An upright across the open side of a workstation case holds the arms that steady the cards' far ends. One per case, 1,000 a year.

In mm, z from the case's underside:
- It lies on the outside of the frame's floor and roof flanges, each 12 high. They have M3 threads at z 7 and z 576.6, five in a row at 10 pitch.
- It must set anywhere within 14 either way along the row, but for gaps of 2 that the arms' own slots cover.
- Five arm places, the top one at z 538.5, pitch 81.28: each two M3 threads, 20 apart across the bar.
- Each of four arms brings 20 N along the case, up to 150 inboard, which twists the bar.
- Fans begin 27 inside the flanges' outer face.
- It comes off to let the cards out.

Twist governs here, since the arms reach 150 inboard while the bar is thin. A flat strip would turn like a ruler. I bend two ribs on a 40 mm wide strip of 1.2 mm galvanised steel DX51D. When the bar twists, the ribs must bend edgewise in opposite directions, and that stiffness grows steeply with depth. So they are as deep as the fans allow: 26 overall, which leaves 2 mm.

The ribs stop 3 short of the frame's flanges, and the flat ends, 34 wide, lie on them.

Each end has two slots 11 x 3.8, 20 apart. An M3 screw gives 4 of travel either way, and moving the screws by one thread adds 10. Together that makes 14 either way, with gaps of 2.

Ten drawn collars tapped M3 hold the arms; the fifth pair is a spare place. Turret punch, brake, powder coat.

The model, in FreeCAD:

```python
"""Support bar. z = 0 is its middle, 291.8 above the case's underside; x = 0 is the flanges' outer face, and +x points inboard."""

import FreeCAD as App
import Part
from FreeCAD import Vector

HEIGHT = 590
PLATE = 4
SHEET = 1.2  # steel, bent to an inside radius of one thickness
RIM, RIM_LINE = 12, 7  # a flange, and its row of M3 threads from the outside of the bend
CORNER = 3  # flanges stop this short of a corner
STAND_OFF = 2 * SHEET  # a mesh and its fan bracket lie between the frame and an aluminium panel
TOP = HEIGHT - PLATE - STAND_OFF
MID = TOP / 2
COLLAR_H = 1.1
SLOT_PITCH = 20.32
BAR_W = 40
BAR_SCREWS = 20
BAR_PLAY = 4
BAR_SLOT = 3.8
BAR_RIB = 26  # as deep as the top fans allow, so that the holders don't twist the bar
HOLDER_Z = [538.5 - 4 * SLOT_PITCH * i for i in range(5)]

BAR_COLLARS = [(s * BAR_SCREWS / 2, z - MID) for z in HOLDER_Z for s in (-1, 1)]

ribbed = MID - RIM - CORNER


def rounded_box(x, width, radius):
    """Box from x inboard, with its two long outer edges rounded."""
    box = Part.makeBox(BAR_RIB, width, 2 * ribbed, Vector(x, -width / 2, -ribbed))
    edges = [e for e in box.Edges if e.Length > ribbed and e.CenterOfMass.x < x + SHEET]
    return box.makeFillet(radius, edges)


def slot(y, z):
    """Cutter for a slot along y, centred on (y, z)."""
    r = BAR_SLOT / 2
    a = (3 + 2 * BAR_PLAY) / 2 - r
    x = -2 * SHEET
    p1, p2 = Vector(x, y - a, z - r), Vector(x, y + a, z - r)
    p3, p4 = Vector(x, y + a, z + r), Vector(x, y - a, z + r)
    wire = Part.Wire([
        Part.LineSegment(p1, p2).toShape(),
        Part.Arc(p2, Vector(x, y + a + r, z), p3).toShape(),
        Part.LineSegment(p3, p4).toShape(),
        Part.Arc(p4, Vector(x, y - a - r, z), p1).toShape(),
    ])
    return Part.Face(wire).extrude(Vector(4 * SHEET, 0, 0))


inside = rounded_box(0, BAR_W - 2 * SHEET, SHEET)
channel = rounded_box(-SHEET, BAR_W, 2 * SHEET).cut(inside)

web_w, web_h = BAR_W - 2 * CORNER, TOP - 2 * CORNER
web = Part.makeBox(SHEET, web_w, web_h, Vector(-SHEET, -web_w / 2, -web_h / 2))
slots = [
    slot(sy * BAR_SCREWS / 2, sz * (MID - RIM_LINE))
    for sy in (-1, 1)
    for sz in (-1, 1)
]

# Drawn collars, tapped M3.
collars = [
    Part.makeCylinder((3 + SHEET) / 2, COLLAR_H, Vector(0, y, z), Vector(1, 0, 0))
    for y, z in BAR_COLLARS
]
holes = [
    Part.makeCylinder(1.5, 4 * SHEET, Vector(-2 * SHEET, y, z), Vector(1, 0, 0))
    for y, z in BAR_COLLARS
]

result = channel.fuse(web).cut(slots).fuse(collars).cut(holes).removeSplitter()
Part.show(result)
```
